Job: link a latch's lever to a hook on the other end of a cake pan's split wall, and be the spring that keeps the pull steady. Base size varies the draw by ± 0.31 mm, which should change the pull by less than 50 N. The other parts together give about 270 N/mm.

Take the lever's eye axis as datum, latch shut. The hook's axis is parallel, 33.2 mm away; the hook is 23 mm wide with a 2.2 mm bore. A fixed bar, 4 mm across and 34 mm long, lies 11.7 mm along that line and 2.65 mm outward of it. Pass outside the bar and rest on it: that is the latch's stop. The lever is 23 mm wide, with a 2.4 mm eye 3.4 mm wide at each edge, and swings through the link. All are centred on one height.

Pull is 100 N shut, 160 N at peak and 200 N in the worst pan. The ends must not slip out when the pull spreads the link. 200 °C, washed often; 200,000 a year.

One piece of 2 mm stainless spring wire, type 301, is bent on a wire former and does the work of link and spring.

Straight legs would be stiff, so each one arches outward over the bar, with an 8 mm radius at the crest. I estimate 215 N/mm for the loop, or 120 N/mm with its neighbours; ± 0.31 mm then changes the pull by 38 N. At 200 N each arch stands about 7.3 mm off the line of pull and sees 100 × 7.3 / 0.785 = 930 MPa, which soft wire wouldn't bear.

The program draws the loop free, as the wire former makes it: 32.14 mm from eye axis to hook axis, against 33.2 mm in the shut latch. Made to 33.2 mm, it would give practically no pull when shut, where 100 N is needed. So each arch is bent 7° further than that length would ask, which makes the loop 1.06 mm shorter.

The legs are 31 mm apart on their centre lines. That clears the lever by 3 mm each side and keeps both legs on the bar, which they touch on a straight stretch. Corners of 4 mm radius leave exactly 23 mm of straight crossbar for the hook.

The ends turn in by 14 mm and stop 3 mm apart. Each reaches 10 mm past the lever's edge, so a spreading leg doesn't pull it out of its eye.

The part in CadQuery (millimetres):

```python
"""Loop, drawn free, as it is made: 1.06 mm shorter than the shut latch's 33.2 mm from eye to hook."""

from math import asin, degrees, sin, tan
import cadquery as cq

BORE = 240
WALL = 0.5  # band and base
LAP_GAP = 0.05  # between the two ends: room for their coats
SEAT_H = 0.6
LATCH_Z = 35
ANCHOR_AT = -14
BRACKET_AT = 327.5
SHEET = 1  # anchor plate and bracket
PLAY = 0.1  # all round, in the hook and the nose
WIRE = 2
HOOK_X = 10
BAR_X = 9
BAR_Z = 5.4
BAR_D = 4
LEVER_TILT = 8
CRANK = 12  # bar to knuckles: a stroke of 23, which widens the band by 7.3
KNUCKLE_R = 1.2
LOOP_W, LOOP_R = 31, 4  # on the wire's centre line
LOOP_STUB = 14  # the ends nearly meet under the lever, so that they stay in the knuckles when the pull spreads the legs
ARCH_LEG, ARCH_R = 18, 8  # the legs arch over the bar, and are the latch's main spring
ARCH_FREE = 7  # degrees by which each arch is bent further than the shut latch's length asks: this gives the pull
JOGGLE = WALL + LAP_GAP
EYE_R = WIRE / 2 + PLAY
NOSE_R = BAR_D / 2 + PLAY


def turn(axis, angle):
    """A turn about an axis through the origin."""
    return cq.Location(cq.Vector(0, 0, 0), cq.Vector(*axis), angle)


def place(x, y, z):
    """A shift without a turn."""
    return cq.Location(cq.Vector(x, y, z))


def position(location):
    """The location's origin."""
    return cq.Vector(*location.toTuple()[0])


def on_wall(angle, z=0, out=0):
    """A place on the band's outer face: x along the wall, y up, z outward."""
    return turn((0, 0, 1), angle) * place(0, -BORE / 2 - WALL - out, z) * turn((1, 0, 0), 90)


ON_BRACKET = on_wall(BRACKET_AT, LATCH_Z, SEAT_H)
ON_ANCHOR = on_wall(ANCHOR_AT, LATCH_Z, JOGGLE + SEAT_H)
LEVER_SHUT = place(BAR_X, 0, BAR_Z) * turn((0, 1, 0), -LEVER_TILT)
BAR = position(LEVER_SHUT)
KNUCKLE = position(LEVER_SHUT * place(-CRANK, 0, NOSE_R - KNUCKLE_R))
HOOK = position(ON_BRACKET.inverse * ON_ANCHOR * place(-HOOK_X, 0, SHEET + EYE_R))
LEG_RISE = degrees(asin((BAR_D + WIRE) / 2 / (BAR - KNUCKLE).Length))  # the legs rest on the bar: the latch's stop
CREST = KNUCKLE + position(turn((0, 1, 0), -LEG_RISE) * cq.Location((BAR - KNUCKLE).normalized() * ARCH_LEG))
CROSSBAR = CREST + position(turn((0, 1, 0), ARCH_FREE) * cq.Location(HOOK - CREST))  # where it lies when the loop is free


def loop_corners():
    """The wire's path, from one end to the other, and the radius at each corner; the origin is between the ends."""
    up = cq.Vector(0, LOOP_W / 2, 0)
    leg = [cq.Vector(0, 0, 0), CREST - KNUCKLE, CROSSBAR - KNUCKLE]
    end = cq.Vector(0, LOOP_W / 2 - LOOP_STUB, 0)
    return [end, *[p + up for p in leg], *[p - up for p in reversed(leg)], end * -1], [LOOP_R, ARCH_R, LOOP_R] * 2


def rounded_path(points, radii):
    """A wire of straight lines through the points, with an arc at each corner."""
    edges = []
    start = points[0]
    for before, corner, after, radius in zip(points, points[1:], points[2:], radii):
        back = (before - corner).normalized()
        ahead = (after - corner).normalized()
        half = back.getAngle(ahead) / 2
        arc_start = corner + back * (radius / tan(half))
        arc_mid = corner + (back + ahead).normalized() * (radius / sin(half) - radius)
        arc_end = corner + ahead * (radius / tan(half))
        edges.append(cq.Edge.makeLine(start, arc_start))
        edges.append(cq.Edge.makeThreePointArc(arc_start, arc_mid, arc_end))
        start = arc_end
    edges.append(cq.Edge.makeLine(start, points[-1]))
    return cq.Wire.assembleEdges(edges)


points, radii = loop_corners()
path = rounded_path(points, radii)
result = cq.Workplane("XZ", origin=points[0].toTuple()).circle(WIRE / 2).sweep(path)
```
